Two of these hold the plastic lid of a wire drum shut, on opposite sides; that makes 800 a year. Operators open them by hand, with gloves, at each reel change.

Heights are from the seam, positive toward the lid; radii are from the drum's axis. The lid is a shell 2.3 mm thick that must not be pierced. Its side wall leans: radius 164.9 at height 38, and 164.2 at height 52. Near the seam its rim stands out to radius 172.8, from height 2.3 to −2. Under it lies the lip of the drum's rear half, radius 170, from height 0 to −2.7. Behind the lip there is free space.

The lid weighs about 0.4 kg and is shaken as the robot turns. Spatter and dust are about.

I can't drill the lid, so the catch is bonded: a pad 14 mm high and 52 mm wide follows the leaning wall, with 0.9 mm of room for acrylic foam tape 1 mm thick. Where the tape isn't squeezed that far, the barb hooks 0.1 mm less.

From the pad a tongue, 2 mm thick, runs down past the rim with 1 mm of air and ends in a barb. The barb reaches in to radius 168.8 and so hooks 1.2 mm behind the lip. Its lower flank slopes over 8.5 mm, so the lid snaps on when it is pushed home. Three ribs, 3 mm wide, stiffen the tongue above the rim.

Pad, tongue and barb are all curved about the drum's axis, so the barb bears along its whole width. A mould that opens along the radius would free the barb with two plain halves and a little draft, without a slide. But the shape may still change until the catch is tested, so for now I print it in PA12 powder, which is tough enough for repeated snapping. Once the shape is settled, the price of a mould is to be set against that of 800 prints a year. The opening force is to be tested.

CAD program (build123d, mm):

```python
"""Drum catch. A ribbed tongue, bonded to the lid, that hooks behind the lip; z = 0 is the seam and x is radial."""

import math
from build123d import *

Y = Vector(0, 1, 0)
Z = Vector(0, 0, 1)
ADD = Mode.ADD
KEEP = Mode.INTERSECT


def spot(axis, level, u=0, v=0):
    """The point (u, v) of the plane across an axis. X: u, v = y, z. Y: x, z. Z: x, y."""
    return Vector(level, u, v) if axis.X else Vector(u, level, v) if axis.Y else Vector(u, v, level)


def oblong(u0, u1, v0, v1, r=0):
    return [(u0, v0, r), (u1, v0, r), (u1, v1, r), (u0, v1, r)]


def bends(corners):
    """For each corner (u, v, radius): its point, the directions in and out, the angle that it turns and its radius."""
    points = [Vector(*c[:2]) for c in corners]
    for k, c in enumerate(corners):
        way_in, way_out = (points[k] - points[k - 1]).normalized(), (points[(k + 1) % len(points)] - points[k]).normalized()
        yield points[k], way_in, way_out, math.atan2(way_in.cross(way_out).Z, way_in.dot(way_out)), c[2] if len(c) > 2 else 0


def spans(corners):
    """The lines (start, end) and arcs (start, middle, end, signed radius) of an outline."""
    rounds = []
    for point, way_in, way_out, angle, r in bends(corners):
        back, bulge = r * abs(math.tan(angle / 2)), r / math.cos(angle / 2) - r
        middle = point + (way_out - way_in).normalized() * bulge if r else point
        rounds.append((point - way_in * back, middle, point + way_out * back, math.copysign(r, angle)))
    for this, following in zip(rounds, rounds[1:] + rounds[:1]):
        if this[3]:
            yield this
        if (following[0] - this[2]).length > 1e-5:
            yield this[2], following[0]


def sketch(corners, place):
    """The face inside an outline; place(u, v) says where it lies."""
    runs = [[place(p.X, p.Y) for p in span[:3]] for span in spans(corners)]
    return Face(Wire([Edge.make_line(*run) if len(run) == 2 else Edge.make_three_point_arc(*run) for run in runs]))


def across(axis, level, corners):
    return sketch(corners, lambda u, v: spot(axis, level, u, v))


def prism(axis, corners, start, end, mode=ADD):
    extrude(across(axis, start, corners), end - start, dir=axis, mode=mode)


def turn(axis, profile, centre=(0, 0), mode=ADD):
    """Revolves a profile of corners (radius, level, fillet) about an axis through centre."""
    face = sketch(profile, lambda r, h: spot(axis, h, centre[0], centre[1] + r))
    revolve(face, Axis(spot(axis, 0, *centre), axis), mode=mode)


LID_R = 167
LIP_R = 170
SHELL_DRAFT = 3
SKIRT_R = LIP_R + 0.5
DRAWN_T = 2.3
LIP_T = 2.7
CATCH_HALF, CATCH_PAD, CATCH_BARB, CATCH_TAPE = 26, (38, 52), 1.2, 0.8


def shell_wall(r, below):
    """The radius of a shell, below the seam at which it has r."""
    return r - below * math.tan(math.radians(SHELL_DRAFT))


(near, far), clear, hook = CATCH_PAD, SKIRT_R + DRAWN_T + 1, -LIP_T
pad = [(shell_wall(LID_R, z) + CATCH_TAPE, z) for z in (far, near)]
barb = [(clear, hook), (LIP_R - CATCH_BARB, hook), (LIP_R - CATCH_BARB, hook - 1.5), (clear, hook - 10), (clear + 2, hook - 10)]
with BuildPart() as catch:
    turn(Z, [*pad, (clear, 4), *barb, (clear + 2, 4), *((r + 2.5, z) for r, z in pad[::-1])])
    prism(Z, oblong(0, 2 * LID_R, -CATCH_HALF, CATCH_HALF), -20, far, KEEP)
    for y in (-18, 0, 18):
        prism(Y, [(clear + 0.3, 4), (clear + 5, 4), (pad[0][0] + 3, far - 4), (pad[0][0] + 0.5, far - 4), (pad[1][0] + 0.3, near)], y - 1.5, y + 1.5)

result = catch.part
```
